Two antennas stand on one bracket at the side of a drone: a 19 g satellite antenna pointing up and a 10 g radio antenna pointing down. Coordinates run from the chassis axis and the floor plate's top. The chassis wall is a cylinder of 208 mm radius, with M3 inserts at x, z = (-71, 9), (-71, 38) and (-103, 37) mm in cones 2.5 mm proud, and an 8 mm wire hole at (-85, 22) mm. The deck's top is at z = 54.5 mm, and moving links reach 78 mm; the upper antenna must start above them. A folded arm passes at y = -211 mm. Each antenna screws to a jack with a body 8 mm in diameter and 8 mm long. It lives outdoors; 600 are made a year.

Metal beside an antenna disturbs it, and 600 a year of a shape with a curved seat and an inner wire way doesn't justify a mould. I sinter it from PA12 powder.

The post is an octagon, 20 mm across flats, centred at (-87, -198) mm. Its outer flat lies at y = -208 mm, 3 mm clear of the folded arm. It runs from z = -3 to 99 mm, so the upper antenna starts 21 mm above the links.

Each end has a seat of 8.1 mm by 8 mm for a jack, glued in. A 5 mm bore joins them, and a slot of 24 × 8 mm opens it toward the wall's wire hole.

The foot is a 3.2 mm flange that follows the wall, hollowed over the insert cones with 0.3 mm of room. Its three screws spread the load of a knock.

The model, in CadQuery:

```python
"""Mast."""

import math
import cadquery as cq

CLEAR = {3: 3.4, 4: 4.5, 5: 5.5}
LEAD_IN = 0.5
TOP_T = 2.5
PLATE_GAP = 52
ARC_R = 208
WALL_PLAY = 0.2
BOSS_D = 7
MAST_BOSS_H = 2.5
MAST, MAST_D, MAST_H, MAST_DROP, MAST_BORE, MAST_FLANGE_T = (-87, -198), 20, 102, 3, 5, 3
MAST_SCREWS, MAST_WIRE = [(-71, 9), (-71, 38), (-103, 37)], (-85, 22)
SMA_SEAT_D = 8
SMA_SEAT_L = 8


def side(y):
    """x across, z up, seen from -y"""
    return cq.Workplane("XZ", origin=(0, y, 0))


def level(z):
    return cq.Workplane("XY", origin=(*MAST, z))


def arc_y(x, radius=ARC_R):
    return -math.sqrt(radius**2 - x**2)


def cone(x, y, z, front_radius, back_radius):
    return cq.Workplane(obj=cq.Solid.makeCone(front_radius, back_radius, 8, cq.Vector(x, y, z), cq.Vector(0, 1, 0)))


def mast_seat(x):
    return arc_y(x, ARC_R + WALL_PLAY + MAST_FLANGE_T) - 2


(near_x, low), (_, high), (far_x, far_z) = MAST_SCREWS
mast = (
    side(-ARC_R - 10)
    .polyline([(MAST[0], low - 5), (near_x + 5, low - 5), (near_x + 5, high + 4), (far_x - 4, high + 4), (far_x - 4, far_z - 5), (MAST[0], far_z - 5)])
    .close()
    .extrude(-60)
    .edges("|Y")
    .fillet(3)
    .intersect(cq.Workplane("XY").circle(ARC_R + WALL_PLAY + MAST_FLANGE_T).extrude(PLATE_GAP))
)
for x, z in MAST_SCREWS:
    mast = mast.union(cone(x, mast_seat(x), z, BOSS_D / 2 + 1.5, BOSS_D / 2 + 4))
mast = mast.union(
    level(-MAST_DROP)
    .polygon(8, MAST_D / math.cos(math.pi / 8))
    .extrude(MAST_H)
    .rotate((*MAST, 0), (*MAST, 1), 22.5)
)
mast = mast.cut(
    cq.Workplane("XY", origin=(0, 0, -MAST_DROP)).circle(ARC_R).extrude(MAST_DROP + PLATE_GAP + TOP_T + WALL_PLAY)
)

# The cones round the mast's inserts, outside the wall.
for x, z in MAST_SCREWS:
    mast = mast.cut(cone(x, arc_y(x) - MAST_BOSS_H, z, BOSS_D / 2 + 0.3, BOSS_D / 2 + 2 + 0.3))

mast = (
    mast.cut(side(-ARC_R - 10).pushPoints(MAST_SCREWS).circle(CLEAR[3] / 2).extrude(-50))
    .cut(level(-MAST_DROP).circle(MAST_BORE / 2).extrude(MAST_H))
    .cut(level(MAST_H - MAST_DROP).circle((SMA_SEAT_D + 0.1) / 2).extrude(-SMA_SEAT_L))
    .cut(level(-MAST_DROP).circle((SMA_SEAT_D + 0.1) / 2).extrude(SMA_SEAT_L))
    .faces("<Z or >Z")
    .edges(cq.selectors.RadiusNthSelector(0))
    .chamfer(LEAD_IN)
)
mast = mast.cut(side(MAST[1]).center(MAST[0] + 1, MAST_WIRE[1]).slot2D(24, 8, 90).extrude(-20))

result = mast
```
